A hand-cranked machine has a toothed brass drum on its main shaft. This piece carries the drum's right end, drives it, and gives the crank a resting place at home.

Lengths run from the drum's end face. Angles are counter-clockwise seen from the right, from straight back, at home.
- Drum: counterbore 56 mm, 8 mm deep. Slot in its wall 3.05 mm wide, 5 mm long, at 345.4 degrees; the tooth roots are at 31.1 mm radius.
- Shaft: 11.95 mm, with a 3 mm cross-hole 9 mm out, at 131 and 311 degrees.
- Frame face 15.36 mm out. In it, 14 mm above the axis, a sprung 3 mm ball stands out by 0.9 mm and pushes with 6 to 12 N.
- Other shafts' parts turn beyond 33 mm radius.
- Torque 1,060 N mm, either way. The drum's angle to the shaft must never change.
- 120 a year.

Drum and shaft must stay concentric and in time, so the 12 mm bore and the drum seat are turned from brass bar in one chucking. The seat is 56.06 mm, a light press, with a tapered lead.

A press fit alone could be set at any angle. A 3 mm dowel in a reamed radial hole therefore stands out into the drum's slot. Its top is at 30.5 mm radius, below the tooth roots. At full torque it carries at most 1,060 / 28 = 38 N.

The collar is 38 mm across and 15.26 mm long, which leaves 0.1 mm to the frame. A 3 mm spring pin crosses collar and shaft 9 mm out and takes 1,060 / 12 = 88 N at each side of the shaft. A 24 mm pin lies sunk in the collar, so nothing catches.

A 2.8 mm countersunk dimple in the end face, 14 mm from the axis, receives the ball at home.

The part in CadQuery (millimetres):

```python
"""Right hub."""

import math
import cadquery as cq

PLATE = 4.76
FRAME_T = 15.88
END_PLAY = 0.2
PRESS = {56: 0.06}  # interference of turned seats, by diameter
DOWEL_FIT = 0.02  # holes for dowel pins are reamed under size
POINT = 0.3
WIDTH = 270
HALF = WIDTH / 2
INNER = HALF - PLATE - FRAME_T
SHAFT_D = 12
RIBS = 44
DRUM_X = (-50, 99)
HUB_SEAT = 56
DRUM_ANGLE = 149
RIB_ANGLE = 360 / RIBS
HUB_L, COLLAR_D, PIN_X, PIN_D = 8, 38, 108, 3
DATUM_W, DATUM_L, DATUM_RIB = 3, 5, 24  # slot that times the drum on its hub
DATUM_DEPTH = 8.5
PLUNGER_R = 14
DIMPLE_D = 2.8
DIMPLE_DRILL, DIMPLE_DEPTH = 1.5, 1
CRANK_ANGLE = 221


def polar(r, angle, z=0):
    a = math.radians(angle)
    return (r * math.cos(a), r * math.sin(a), z)


def tight(d):
    return d + PRESS[d]


def radial(r, angle, z):
    """A workplane at radius r that faces outward."""
    return cq.Workplane(cq.Plane(origin=polar(r, angle, z), xDir=(0, 0, 1), normal=polar(1, angle)))


SHOULDER = INNER - END_PLAY / 2
PIN_ANGLE = CRANK_ANGLE + 90
DATUM_ANGLE = DRUM_ANGLE + DATUM_RIB * RIB_ANGLE
DATUM_Z = DATUM_W / 2 + END_PLAY - DATUM_L
RIGHT_HUB_L = SHOULDER - DRUM_X[1]

r, seat, bore = COLLAR_D / 2, tight(HUB_SEAT) / 2, SHAFT_D / 2

hub = (
    cq.Workplane("XZ")
    .polyline([
        (bore, -HUB_L),
        (seat - 0.5, -HUB_L),
        (seat, 1 - HUB_L),
        (seat, 0),
        (r, 0),
        (r, RIGHT_HUB_L),
        (bore, RIGHT_HUB_L),
    ])
    .close()
    .revolve(360, (0, 0), (0, 1))
    .faces(">Z")
    .edges(cq.selectors.RadiusNthSelector(-1))
    .fillet(1)
)

# pin hole across the collar
pin_hole = radial(0, PIN_ANGLE, PIN_X - DRUM_X[1]).circle(PIN_D / 2).extrude(COLLAR_D, both=True)

# reamed blind hole for the datum dowel
datum_hole = (
    radial(seat - DATUM_DEPTH, DATUM_ANGLE, DATUM_Z)
    .circle((DATUM_W - DOWEL_FIT) / 2)
    .extrude(DATUM_DEPTH + 1)
)

# countersunk dimple for the plunger
sink_r, drill_r = DIMPLE_D / 2, DIMPLE_DRILL / 2
dimple = (
    cq.Workplane("XZ", origin=(0, PLUNGER_R, RIGHT_HUB_L))
    .polyline([
        (0, 0),
        (sink_r, 0),
        (drill_r, drill_r - sink_r),
        (drill_r, -DIMPLE_DEPTH),
        (0, -DIMPLE_DEPTH - POINT * DIMPLE_DRILL),
    ])
    .close()
    .revolve(360, (0, 0), (0, 1))
)

result = hub.cut(pin_hole).cut(datum_hole).cut(dimple)
```
